A spray nozzle weighing 33 g hangs at the lower end of a drone's drop rod, an aluminium tube of 16 mm outside and 13 mm inside, and needs a part to join the two. The nozzle has a G1/4 male stem 8 mm long, and above it a hose barb that reaches 20 mm over the nozzle's shoulder; a 6 mm hose comes down inside the rod and is pushed onto that barb. The rod has a 3.4 mm hole in one wall, 8 mm above its end. Expect vibration, knocks from stubble and constant wetting with pesticide, and a need for 2,400 a year.

The hose carries the liquid right to the barb, so this part is only a mechanical joint and needs no seal. All its main features are round and on one axis: it is turned from 6061 and anodised.

A spigot 12.75 mm in diameter and 16 mm long is bonded into the 13 mm bore. An M3 cross thread 8 mm up meets the rod's hole, and its screw holds the part in place while the adhesive cures.

Below the rod a 19 mm collar, 16 mm long, leaves 2.9 mm of wall around the thread. The G1/4 thread is 10.5 mm deep, so the 8 mm stem seats on its shoulder before it runs out of thread. Above it a 7 mm bore lets the 6 mm hose through to the barb.

CAD program (FreeCAD, mm):

```python
"""Nozzle adapter. Is bonded into the rod's end, and takes the nozzle's G1/4 stem. The cross screw only locates it."""

import FreeCAD as App
import Part
from FreeCAD import Vector

TUBE_GAP = 0.25
G14_D = 13.157
G14_DRILL = 11.8
LEAD_IN = 0.5
ROD_D = 16
ROD_WALL = 1.5
ADAPTER_D = 19
ADAPTER_L = 16
ADAPTER_SPIGOT = 16
ADAPTER_BORE = 7
ADAPTER_SCREW = 8
ADAPTER_THREAD, ADAPTER_WEB = 10.5, 2
OUT = Vector(1, 0, 0)


def turned(profile):
    """Revolves (diameter, station) points about the Z axis."""
    points = [Vector(d / 2, 0, s) for d, s in profile]
    section = Part.Face(Part.makePolygon(points + points[:1]))
    return section.revolve(Vector(0, 0, 0), Vector(0, 0, 1), 360)


def adapter_outside():
    spigot = ROD_D - 2 * ROD_WALL - TUBE_GAP
    return [(spigot - 2 * LEAD_IN, ADAPTER_SPIGOT), (spigot, ADAPTER_SPIGOT - LEAD_IN), (spigot, 0), (ADAPTER_D, 0), (ADAPTER_D, -ADAPTER_L)]


adapter = turned([(ADAPTER_BORE, ADAPTER_SPIGOT), *adapter_outside(), (G14_D, -ADAPTER_L), (G14_D, ADAPTER_THREAD - ADAPTER_L), (G14_DRILL, ADAPTER_THREAD - ADAPTER_L), (G14_DRILL, -ADAPTER_WEB), (ADAPTER_BORE, -ADAPTER_WEB)])
adapter = adapter.cut(Part.makeCylinder(3 / 2, ROD_D, Vector(0, 0, ADAPTER_SCREW), OUT))

result = adapter
Part.show(result)
```
